Dust must be kept out of a ball guide whose carriage runs along a steel rail at up to 400 mm/s. Your part wipes the rail ahead of the balls, one at each carriage end: 3,000 a year.

From the rail's base and centreline, its flanks stand at x ±10 and its top at 9.5. Each flank has a groove for 1.588 mm balls, centred at x ±10.25, height 7.5. Along the groove's bottom runs a grinding relief 0.5 mm wide, down to x ±9.25. Between heights 2.15 and 5.35 the flanks are set back 0.3 mm. The wiper is bonded to a steel plate 29.4 wide, from height 5 to 21.2, with a channel 21 wide up to 15.5. M1.6 screws pass at x ±12.5, height 12, and a 3.5 mm button at height 18.

Wiper and plate together must stay under 1.2 mm thick. All the slide's seals together may use 4 N. The guide is greased; ambient is -10 to 60 °C.

To seal with little drag, the wiper has to be thin enough to bend aside. I die-cut it from 0.3 mm nitrile strip, which stands the grease. It needs a matched punch and die: a steel-rule tool is good to about ±0.25 mm, more than the lips' 0.1 mm of grip. The thin sheet also leaves most of the 1.2 mm for the steel plate.

Its outline follows the plate, so the rubber is backed everywhere except at the rail. There the lips stand 0.6 mm beyond the plate's edge and press 0.1 mm into each flank from height 5.35 up; below that they stand 0.2 mm clear. A round tongue of 1.688 mm enters each ball groove with up to 0.05 mm of overlap. Alone it would reach only x ±9.41 and leave the relief at the groove's bottom open, 0.5 mm wide and 0.16 mm deep, where dust could pass to the balls. So each tongue has a nib 0.6 mm wide, centred at height 7.5 and reaching x ±9.15: it presses 0.1 mm into the relief's bottom and 0.05 mm into each of its sides. The lips run up to 10.3 mm, past the rail's top edge.

Holes of 1.8 mm for the screws and 3.7 mm for the button are cut in the same stroke. The drag is to be measured on the finished slide.

The part in CadQuery (millimetres):

```python
"""Rail wiper. It lies flat: X runs from the rail's centreline, Y is the height above the rail's base, and Z is the thickness."""

import cadquery as cq

HEIGHT = 21.5
STOP_Z = 18  # the button's middle above the rail's base
RAIL_W = 20
BALL_D = 1.588  # 1/16 inch
TRACK_X = 10.25
TRACK_Z = 7.5
ROOT_W, ROOT_REACH = 0.5, 1  # the grinding relief along the groove's bottom: its width, and its reach from the groove's middle
LEG_Z = 5
TABLE_CHAMFER = 0.5
CHANNEL_W, CHANNEL_Z, CHANNEL_R = 21, 15.5, 1.5
RECESS_DEPTH = 0.3
DECK_Z = HEIGHT - RECESS_DEPTH
COVER_SCREW_X = 12.5
COVER_SCREW_Z = 12
COVER_W = 29.4
COVER_HOLE = 1.8
LIP_TOP = 10.3
WIPER_T = 0.3
WIPER_GRIP = 0.1  # how far its lips reach into the rail's flank, and half so far into the track
STOPPER_HOLE = 3.7


def both_sides(half):
    """A section's corners from those of its right half."""
    return [*half, *((-x, z) for x, z in reversed(half))]


def saddle(width, top):
    """The steel plate: a deck on two legs."""
    corners = [(width / 2, top), (width / 2, LEG_Z), (CHANNEL_W / 2, LEG_Z), (CHANNEL_W / 2, CHANNEL_Z)]
    return (
        cq.Workplane("XY")
        .polyline(both_sides(corners))
        .close()
        .extrude(WIPER_T)
        .edges("|Z")
        .filter(lambda e: abs(e.Center().y - CHANNEL_Z) < 0.01)
        .fillet(CHANNEL_R)
        .edges("|Z and (<X or >X)")
        .chamfer(TABLE_CHAMFER)
    )


track = both_sides([(TRACK_X, TRACK_Z)])

# the lips, and the tongues in the ball grooves
lips = (
    cq.Workplane("XY")
    .pushPoints(both_sides([(RAIL_W / 2 - WIPER_GRIP + 0.5, (LEG_Z + LIP_TOP) / 2)]))
    .rect(1, LIP_TOP - LEG_Z)
    .extrude(WIPER_T)
)
tongues = cq.Workplane("XY").pushPoints(track).circle((BALL_D + WIPER_GRIP) / 2).extrude(WIPER_T)

# the tongues' nibs, which fill the grinding relief
nibs = (
    cq.Workplane("XY")
    .pushPoints(track)
    .rect(2 * (ROOT_REACH + WIPER_GRIP), ROOT_W + WIPER_GRIP)
    .extrude(WIPER_T)
)

# the holes for the button and the two screws
holes = (
    cq.Workplane("XY")
    .pushPoints([(0, STOP_Z)])
    .circle(STOPPER_HOLE / 2)
    .pushPoints(both_sides([(COVER_SCREW_X, COVER_SCREW_Z)]))
    .circle(COVER_HOLE / 2)
    .extrude(WIPER_T)
)

result = saddle(COVER_W, DECK_Z).union(lips).union(tongues).union(nibs).cut(holes)
```
